This is the hinged front of a fuse switch: it carries three fuses, and a hand pulls it open with up to 200 N to draw their blades from the contacts, at up to 110 N a fuse. From the unit's middle on the busbars' front face (x right, y rearward, z up), it turns on two 5.2 mm pins at y -65.6, z -91.6, between x 23.5 and 26 at each side, and closes on the housing's rim at y -76; the fuses are centred on x ±12.5, z 40 and x 0, z -40, with bodies up to 54 mm long and 21 mm wide, and hang by lugs whose 6 mm wide necks start at y -91 and end in 10 mm heads. It must lift off when fully open at 85°, where ribs on the housing stop it, take a clear window, let the fuses' heat out and stay within 52 mm of width; on closing, the lower fuse is pushed upward and must not slip. At each side an arc-shaped rib on the housing, 29 mm from the pins' axis, keeps the cover on them. A spring of 0.8 mm wire for each fuse snaps in at y -99.8. Three hoods shield the contacts, the upper and the lower with their fronts at y -75.8, the middle one at y -77.5: the cover clicks into a slot in the upper one, 4.1 mm wide and 4.6 mm high at x 0, z 81, and shuts the 7 mm wide slot in the lower one through which the lowest blade swings. A sealing eye 2.6 mm thick comes out through the front at x 16.1 to 18.7, z about -7 to 3, and a wall of the housing stands between the upper fuses, up to y -91.

The grip belongs as far from the pins as possible. A pocket at the top edge puts the hand 175 mm above them.

PA6-GF30, injection moulded with slides for the sides and the grip, forms grip, cheeks and fuse seats in one piece, with outer walls of about 2.4 mm. Each fuse hangs in a 2 mm seat plate with a slot 6.6 mm wide: the neck passes and the 10 mm head bears on it, so the pull goes straight into the lugs. The seats are formed through the window opening.

The cheeks have open notches that hook behind the pins, and slots that meet the housing's ribs at 85°, where the cover can be lifted off. The finger between notch and slot is the weak spot; I estimate that it bears 55 N at the grip.

A sprung strip with two steps stops the lower fuse from rising, for short and long bodies. Vents 1.2 mm wide lie in the grooves of the ribbed sides.

The model, in CadQuery:

```python
"""Cover."""

from math import cos, radians, sin, sqrt, tan
import cadquery as cq

DRAFT = 0.5
WALL = 1.8
HALF_W = 26
STEP_Z = -46.5
RIM, BACK = -76, -24
LEDGE_Z = 101.6
PIVOT = (-65.6, -91.6)
PIVOT_D = 5.2
FUSE_X = 12.5
FUSE_Z = 40
BLADE_Y = -56
BODY_END = 27
SHORT_BODY_END = 25.6
FUSES = ((-FUSE_X, FUSE_Z), (0, -FUSE_Z), (FUSE_X, FUSE_Z))  # L1, L2, L3
SEAT_B, SEAT_F, NECK = BLADE_Y - 35.3, BLADE_Y - 37.3, 3.3
CRADLE_Z, LUG_Z, CRADLE_Y = 13, 22.3, -104.5  # from the fuse's middle: the spring's rest, the upper lug's rest
CLIP_D = 0.8
CLIP_Y = -99.8
PHASE_WALL = (FUSE_Z - 29.4, FUSE_Z + 29.4)  # between the upper fuses, 10 mm of creepage round its ends
SILL_Y = -78
EYE_X = (16.1, 18.7)
FRONT, FRONT_R, EDGE_R, TOP, BOTTOM, COVER_B, COVER_T = -116, 2000, 0.8, 90.5, -71, -77, 2.4
BEVEL = ((-8, -0.25), (0.05, 0.6), (0.05, 3), (-8, 3))  # the strips beside the window fall back toward the edges
CHEEK_R = 28.7
CHEEK_SLOT = (7.9, 15.8)
OPENING_W = 19.3
OPENING_Z = 73.5
PANE_SEAT = 2.6
LEG_Z, LEG_W, LEG_CATCH = (39, -40.3), 6, -98  # the window's snap legs
GROOVE_Y, GROOVE_PITCH, GROOVE, GROOVE_TOP = -82, 4, (1.8, 0.7), 87.5
GROOVE_ENDS = (-75.5, -75, -74.3, -73.4, -72.3, -71.2, -70, -42, 40)
COVER_VENT_Z, COVER_VENT = (-3, 28, 59), (1.2, 28)
GRIP = ((-113.5, TOP), (-82, TOP), (-82.1, 88.4), (-88, 76.5), (-113.2, 76.5))
LABEL, LABEL_Y, LABEL_FIELD = (21.7, 87.7), -116.8, (25, 9)
EYE_SLOT = (EYE_X[0] - 0.2, OPENING_W - 0.4, -7.2, 3.8)
DETENT = ((0.9, -85.9), (2.6, -85.9), (2.5, RIM), (2, RIM), (2, -74.25), (2.5, -73.65), (2.5, -73.2), (1.7, -71), (1.1, -71))  # right prong
DETENT_H = 3
DETENT_Z = 81
CATCH_X = (10.6, 11.9)
CATCH_Y = (-108.8, -78.2)
CATCH_Z = (SHORT_BODY_END + 0.2 - FUSE_Z, -4.2)
NOSES, NOSE_Y, NOSE_TOP = ((9.6, CATCH_Z[0]), (8.6, BODY_END + 0.2 - FUSE_Z)), (-85.5, -82), -9.5  # its steps, for short and long bodies
SHUTTER, SHUTTER_Y = (-3, 3, -80.8, -76.6), -72.6  # shuts the lower hood's slot
SHIELD_T = 1.7
LIFT = LEDGE_Z + 0.1 + SHIELD_T


def box(u0, u1, v0, v1):
    return (u0, v0), (u1, v0), (u1, v1), (u0, v1)


def moved(outline, du, dv):
    return [(u + du, v + dv) for u, v in outline]


def both(*outlines):
    return [[(side * u, v) for u, v in outline] for outline in outlines for side in (1, -1)]


def whole(half):
    """The symmetric outline of which this is the right half."""
    return [(-u, v) for u, v in reversed(half) if u] + [point for point in half if point[0]]


def inset(outline, distance):
    """The outline with each of its sides moved inward."""
    points = [complex(*point) for point in outline]
    pairs = list(zip(points, points[1:] + points[:1]))
    sides = [(q - p) / abs(q - p) for p, q in pairs]
    if sum((p.conjugate() * q).imag for p, q in pairs) < 0:  # clockwise
        distance = -distance
    corners = [p + 1j * distance * (a + b) / (1 + (a.conjugate() * b).real)
               for p, a, b in zip(points, sides[-1:] + sides[:-1], sides)]
    return [(corner.real, corner.imag) for corner in corners]


def depth(y):
    return cq.Plane.named("XZ", (0, y, 0))


def prism(plane, amount, *outlines, lean=0.0):
    """Extrudes outlines (u, v) from a plane. With lean, the draft, they narrow on their way; if it is negative they widen."""
    solids = cq.Workplane()
    for outline in outlines:
        near = [plane.toWorldCoords((u, v, 0)) for u, v in outline]
        far = [plane.toWorldCoords((u, v, amount)) for u, v in inset(outline, abs(amount) * tan(radians(lean)))]
        sides = [(near[i - 1], near[i], far[i], far[i - 1]) for i in range(len(near))]
        faces = [cq.Face.makeFromWires(cq.Wire.makePolygon(corners, close=True)) for corners in (near, far, *sides)]
        solids = solids.union(cq.Solid.makeSolid(cq.Shell.makeShell(faces)))
    return solids


def rib(y0, y1, *outlines, lean=DRAFT):
    """Outlines (x, z), drafted from y0 to y1."""
    return prism(depth(y0), y0 - y1, *outlines, lean=lean)


def front(z, behind=0.0):
    """The point (y, z) on the cover's arched front."""
    return FRONT + FRONT_R - sqrt(FRONT_R**2 - (TOP - z) ** 2) + behind, z


def from_pivot(y, z, angle=0.0):
    """Where a point of the cover lies when it is open by this angle."""
    c, s = cos(radians(angle)), sin(radians(angle))
    return PIVOT[0] + y * c - z * s, PIVOT[1] + y * s + z * c


def cover_room():
    half = HALF_W - COVER_T - 0.25
    return (
        cq.Workplane("YZ", origin=(-HALF_W, 0, 0))
        .moveTo(*front(74.3, COVER_T))
        .threePointArc(front(0, COVER_T), front(-66.5, COVER_T))
        .lineTo(-105, -66.6)
        .lineTo(-105, -70.2)
        .threePointArc((-93.4, -73.7), (COVER_B, -75.6))
        .lineTo(COVER_B, -LIFT)
        .lineTo(BACK, -LIFT)
        .lineTo(BACK, LIFT)
        .lineTo(SILL_Y - 0.3, LIFT)
        .lineTo(SILL_Y - 0.3, TOP - 1.8)
        .lineTo(-80.5, TOP - 1.9)
        .lineTo(-87.2, 74.6)
        .close()
        .extrude(2 * HALF_W)
        .intersect(rib(FRONT, BACK + 1, box(-half, half, -LIFT - 1, LIFT + 1), lean=-DRAFT))
    )


def grip_pocket():
    half = HALF_W - 2
    ends = prism(cq.Plane.named("XY", (0, 0, TOP)), GRIP[-1][1] - TOP - 1, box(-half, half, -120, -75), lean=2 * DRAFT)
    return cq.Workplane("YZ", origin=(-HALF_W, 0, 0)).polyline(GRIP).close().extrude(2 * HALF_W).intersect(ends)


def arched(near, far, z0, z1, half):
    """A slab that follows the cover's front, from near to far behind it."""
    middle = (z0 + z1) / 2
    return (
        cq.Workplane("YZ", origin=(-half, 0, 0))
        .moveTo(*front(z0, near))
        .threePointArc(front(middle, near), front(z1, near))
        .lineTo(*front(z1, far))
        .threePointArc(front(middle, far), front(z0, far))
        .close()
        .extrude(2 * half)
    )


def at_fuses(*outlines):
    return [moved(outline, *fuse) for fuse in FUSES for outline in outlines]


OPENING = box(-OPENING_W, OPENING_W, BOTTOM + 4, OPENING_Z)
LIP_WINDOWS = at_fuses(*both(box(5.2, 6.6, LUG_Z - 2.5, LUG_Z)))
LEG_WINDOWS = both(*[box(OPENING_W - 1, OPENING_W + 2, z - LEG_W / 2 - 0.4, z + LEG_W / 2 + 0.4) for z in LEG_Z])
WEB_POCKET = whole(((OPENING_W - 0.4, PHASE_WALL[0] - 0.1), (OPENING_W - 0.4, -18.2), (12.3, -18.2), (12.3, -0.7)))
CATCH_ROOM = ((10, CATCH_Z[0]), (10, CATCH_Z[0] - 1.2), (13.2, CATCH_Z[0] - 1.2), (13.2, CATCH_Z[1] + 1.2), (10, CATCH_Z[1] + 1.2),
              (10, CATCH_Z[1]), (CATCH_X[1], CATCH_Z[1]), (CATCH_X[1], CATCH_Z[0]))
LIP_Y = CLIP_Y - CLIP_D / 2 - 0.1


def fuse_seats():
    """The webs behind the window: slotted plates take the fuses' lugs, cradles their springs."""
    wide, rest = OPENING_W + 3, CLIP_Y + CLIP_D / 2
    bracket = ((wide - 1, 4.9), (15.5, 4.9), (15.5, 2), (16.9, 2), (16.9, 3.5), (wide - 1, 3.5))
    return (
        rib(SEAT_B, FRONT, box(-wide + 1, wide - 1, BOTTOM + 3.3, OPENING_Z + 1.5), lean=-DRAFT)
        .cut(rib(FRONT, SEAT_B, *both(box(1.2, wide, FUSE_Z - 27, OPENING_Z + 2), box(12.5, wide, -27, -20)),
                 box(-10.5, 10.5, CRADLE_Z - FUSE_Z, -2.5), box(-wide, wide, -51, CRADLE_Z - FUSE_Z - WALL), box(-5.6, 5.6, -66, -50)))
        .cut(rib(FRONT, CRADLE_Y, box(-10, 10, CRADLE_Z - FUSE_Z - 3, CRADLE_Z - FUSE_Z + 1)))
        .cut(rib(FRONT, -110.4, box(-15.5, 15.5, 2, FUSE_Z - 26.5)))
        .cut(rib(FRONT, -106.2, *both(box(16.3, wide, BOTTOM, -66.8))))
        .union(rib(SEAT_B, FRONT, *both(box(17.7, wide - 1, 12, 26.5))))
        .union(rib(SEAT_B, SEAT_F, *at_fuses(*both(((NECK, -27.5), (12, -27.5), (12, -16.5), (5.5, -16.5), (NECK, -19))),
                                             whole(((12, CRADLE_Z - 1), (12, 28.3), (4.8, 28.3), (NECK, 26.8), (NECK, LUG_Z)))), lean=0))
        .union(rib(SEAT_B, CRADLE_Y, *[moved(box(-12, 12, CRADLE_Z - WALL, CRADLE_Z), *fuse) for fuse in FUSES[::2]],
                   *at_fuses(*both(box(6.1, 7.7, CRADLE_Z - 1, 19)))))
        .union(rib(SEAT_F, rest, *at_fuses(box(-6.5, 6.5, CRADLE_Z - 0.5, CRADLE_Z + 1), box(-1, 1, CRADLE_Z, LUG_Z),
                                           *both(box(5.4, 7.7, LUG_Z + 1, LUG_Z + 2.5)))))
        .union(rib(SEAT_F, LIP_Y - 1.2, *at_fuses(*both(box(2.5, 5.4, LUG_Z - 2.5, LUG_Z)))))
        .union(rib(LIP_Y, LIP_Y - 1.2, *at_fuses(*both(box(5, 5.65, LUG_Z - 2.3, LUG_Z - 0.2))), lean=0))
        .cut(rib(LIP_Y, SEAT_B, *LIP_WINDOWS, lean=-DRAFT))
        .cut(rib(FRONT, SEAT_B, box(7.6, 10.5, CATCH_Z[0] - 1.4, -2.5)))  # frees the catch from the seat
        .union(rib(SEAT_B, -108.5, *both(*[[(x, LEG_Z[1] + s * z) for x, z in bracket] for s in (1, -1)])))
        .intersect(arched(PANE_SEAT, 40, BOTTOM, TOP, OPENING_W + 0.9))
    )


def cover_vents():
    return [box(y - COVER_VENT[0] / 2, y + COVER_VENT[0] / 2, z - COVER_VENT[1] / 2, z + COVER_VENT[1] / 2)
            for y in (GROOVE_Y - k * GROOVE_PITCH for k in range(7)) for z in COVER_VENT_Z]


play, (floor, ceiling) = PIVOT_D / 2 + 0.15, CHEEK_SLOT
heel, crown = from_pivot(CHEEK_R, 0, -11), from_pivot(CHEEK_R, 0, 69)

# Side outline with the cheek: a notch for the pivot, a slot for the stop rib
cover = (
    cq.Workplane("YZ", origin=(-HALF_W, 0, 0))
    .moveTo(*front(TOP - 0.7))
    .threePointArc(front(0), front(BOTTOM))
    .threePointArc((-93.4, -75.8), (COVER_B, -77.7))
    .lineTo(COVER_B, PIVOT[1] + ceiling)
    .lineTo(*from_pivot(3.5, ceiling))
    .threePointArc(from_pivot(10.2, 12.8), from_pivot(13.4, floor + 1.8))
    .radiusArc(from_pivot(12.5, floor), 1.1)
    .lineTo(*from_pivot(-0.8, floor))
    .lineTo(*from_pivot(-2.6, 5))
    .lineTo(*from_pivot(-2.6, play))
    .lineTo(*from_pivot(0, play))
    .threePointArc(from_pivot(play, 0), from_pivot(0, -play))
    .lineTo(*from_pivot(-2.6, -play))
    .lineTo(*from_pivot(-2.6, -4.3))
    .lineTo(*from_pivot(-1, -5.4))
    .lineTo(*heel)
    .threePointArc(from_pivot(CHEEK_R, 0), crown)
    .lineTo(-60.6, -63)
    .lineTo(-60.6, STEP_Z - 0.5)
    .lineTo(COVER_B, STEP_Z - 0.5)
    .lineTo(COVER_B, 81)
    .lineTo(RIM, 81)
    .lineTo(RIM, TOP)
    .lineTo(*front(TOP, 0.7))
    .close()
    .extrude(2 * HALF_W)
    .edges("|X")
    .edges(cq.selectors.BoxSelector((-1, -61, -64), (1, -60, STEP_Z + 0.5)))
    .fillet(2.5)
)

# bevels and rounds the front's two long edges
edge = (
    cq.Sketch()
    .polygon([*box(-7, 1, -1, 2), (-7, -1)])
    .polygon([*BEVEL, BEVEL[0]], mode="s")
    .vertices(cq.selectors.NearestToPointSelector((*BEVEL[1], 0)))
    .fillet(EDGE_R)
)
sections = [edge.moved(cq.Location(cq.Vector(HALF_W, *front(z)))) for z in (BOTTOM - 2, (BOTTOM + TOP) / 2, TOP + 2)]
strip = cq.Workplane().placeSketch(*sections).loft()
cover = cover.cut(strip).cut(strip.mirror("YZ"))
cover = cover.cut(cover_room())

# Detent: two prongs that centre themselves in the upper hood's slot and click behind it
cover = cover.union(
    prism(cq.Plane.named("XY", (0, 0, DETENT_Z - DETENT_H)), 2 * DETENT_H, *both(DETENT))
    .intersect(rib(DETENT[0][1], DETENT[-1][1], box(-4, 4, DETENT_Z - DETENT_H / 2, DETENT_Z + DETENT_H / 2)))
)

# Grip: a pocket, teeth on its bar, a label panel with a sunk field
teeth = [box(x - 1, x + 1, GRIP[0][0] - 0.5, GRIP[0][0] + 1) for x in range(-20, 21, 5)]
panel = rib(FRONT + 1, LABEL_Y, box(-LABEL[0], LABEL[0], OPENING_Z, LABEL[1]), lean=0).faces("<Y").edges().chamfer(0.4)
cover = (
    cover.cut(grip_pocket())
    .union(prism(cq.Plane.named("XY", (0, 0, GRIP[-1][1])), TOP - GRIP[-1][1], *teeth, lean=DRAFT))
    .union(panel)
    .cut(rib(FRONT + 1, LABEL_Y, box(-OPENING_W, OPENING_W, LABEL[1], TOP), lean=0))
    .cut(rib(LABEL_Y, LABEL_Y + 0.2, moved(box(-LABEL_FIELD[0] / 2, LABEL_FIELD[0] / 2, 0, LABEL_FIELD[1]), 0, OPENING_Z + 3), lean=0))
)

# Window opening between two inner walls, the fuse seats, cored from behind, and a slot for the sealing eye
walls = (
    rib(SEAT_B, FRONT, *both(box(OPENING_W - 1, OPENING_W + 1.5, BOTTOM + 3.3, OPENING_Z + 1.5)), lean=-DRAFT)
    .intersect(arched(1, 40, BOTTOM, TOP, HALF_W))
)
cover = (
    cover.union(walls)
    .cut(rib(LABEL_Y, SEAT_B, OPENING))
    .cut(arched(-1, PANE_SEAT, BOTTOM - 1, OPENING[0][1] + 0.5, OPENING_W + 0.2))
    .union(fuse_seats())
    .cut(rib(SEAT_B, CATCH_Y[0], WEB_POCKET))
    .cut(rib(SEAT_B, -105.6, *both(box(7.4, OPENING_W - 0.4, -66, -52.8))))
    .cut(rib(SEAT_B, LEG_CATCH, *LEG_WINDOWS))
    .union(rib(SEAT_B, SEAT_B + 9, box(0.75, 1.75, *PHASE_WALL)))  # laps the housing's wall between the upper fuses
    .cut(rib(CATCH_Y[0], FRONT, box(*EYE_SLOT), lean=-DRAFT))
)

# The lowest jaw pushes its fuse upward on closing: a strip of the bay's wall springs over that fuse's end. Its flat end is a finger pad
nose = (
    rib(SEAT_B, NOSE_Y[1], *[box(x, CATCH_X[1] - 0.3, z, NOSE_TOP) for x, z in NOSES])
    .cut(prism(cq.Plane.named("XY"), -FUSE_Z, ((NOSES[1][0], NOSE_Y[0]), (CATCH_X[0] + 0.2, NOSE_Y[1]), (NOSES[1][0], NOSE_Y[1]))))
)
cover = (
    cover.cut(rib(SEAT_B, CATCH_Y[0], CATCH_ROOM))
    .union(rib(SEAT_B, CATCH_Y[1], box(*CATCH_X, *CATCH_Z)))
    .union(nose)
    .union(rib(COVER_B - 1.5, SHUTTER_Y, box(*SHUTTER)))
)

# Side ribs, with vents in the grooves between them
grooves = prism(cq.Plane.named("YZ", (HALF_W, 0, 0)), -COVER_T - 0.3, *cover_vents())
for k, end in enumerate(GROOVE_ENDS):
    grooves = grooves.union(
        cq.Workplane("YZ", origin=(HALF_W, 0, 0))
        .center(GROOVE_Y - k * GROOVE_PITCH + 0.4 * (k == 8), (GROOVE_TOP + end) / 2)
        .slot2D(GROOVE_TOP - end, GROOVE[0], 90)
        .extrude(-GROOVE[1])
    )
cover = cover.cut(grooves).cut(grooves.mirror("YZ"))

result = cover
```
